Each foot of a small biped hangs from a servo with an upright axis. The plate joins the servo's horn to a sole cemented underneath.

Requirements, from the ankle axis:
- The horn lies on top, along the foot. It has holes for 2 mm screws at 12.5 mm to the front and rear.
- The horn's centre screw, with a 4 mm head, is tightened from below.
- The other foot's axis is 26 mm away, or 25.6 mm when the legs tilt by 10°, as they may with the feet fully turned. The feet stand toed in by 5° and 2°. From there they turn together by up to 25°, and the two turns differ by at most 6°. They must not touch.
- The robot weighs 1.72 N, with its centre of gravity 100 mm up, midway between the feet and about 3 mm behind the axes. It must stand on a 10° slope in any direction.
- A child should see which end is the toe.
- 100 a year, half of them for right feet.

The slope asks for 100 × tan 10° = 18 mm from the centre of gravity to the edge of the feet. To the side, the axis is already 13 mm out and the plate adds up to 10 mm. Lengthwise it reaches 28 mm each way, which leaves about 25 mm at the heel.

The inner side is limited by the other foot. At about 10.5 mm, two parallel feet are 5 mm apart, and the toe-in takes about 2 mm of that. Turning and tilting take most of the rest: with the left foot turned 25° to the right, the right foot 19° and the legs tilted by 10°, the feet clear each other by only about 0.3 mm. The plate can't grow on this side, and the first pair should be tried in that position before the rest are cut. The outline is a shoe's, so the toe is plain to see.

I cut it by laser from 3 mm acrylic. The holes are 2.2 mm for the horn screws and 5 mm for the driver. All of them lie on the long axis and neither face is marked, so the same plate turned over makes the right foot. One drawing then covers all 100.

The model, in CadQuery:

```python
"""Foot plate. One piece for both feet: it is turned over for the right one."""

import cadquery as cq

THIN = 3
M2_HOLE = 2.2
HORN_PITCH = 25  # between the horn's two screw holes
FOOT_OUTLINE = [(-28, 1), (-24.5, -5.5), (-15, -9.7), (-3, -10), (12, -7.7), (24, -4), (28, 2), (23.5, 8.3), (12, 8.7), (1, 8.4), (-15, 10.5), (-24.5, 7.3)]
DRIVER_HOLE = 5  # lets a driver reach the horn's centre screw


def foot_outline(side, share=(1, 1)):
    """side is 1 for the left foot seen from above, -1 for its mirror image; share shrinks it."""
    points = [(share[0] * x, share[1] * side * y) for x, y in FOOT_OUTLINE]
    return cq.Workplane("XY").spline(points, periodic=True, makeWire=True)


outline = foot_outline(1)
plate = (
    outline
    .moveTo(0, 0)
    .circle(DRIVER_HOLE / 2)
    .rarray(HORN_PITCH, 1, 2, 1)
    .circle(M2_HOLE / 2)
    .extrude(THIN)
)

result = plate
```
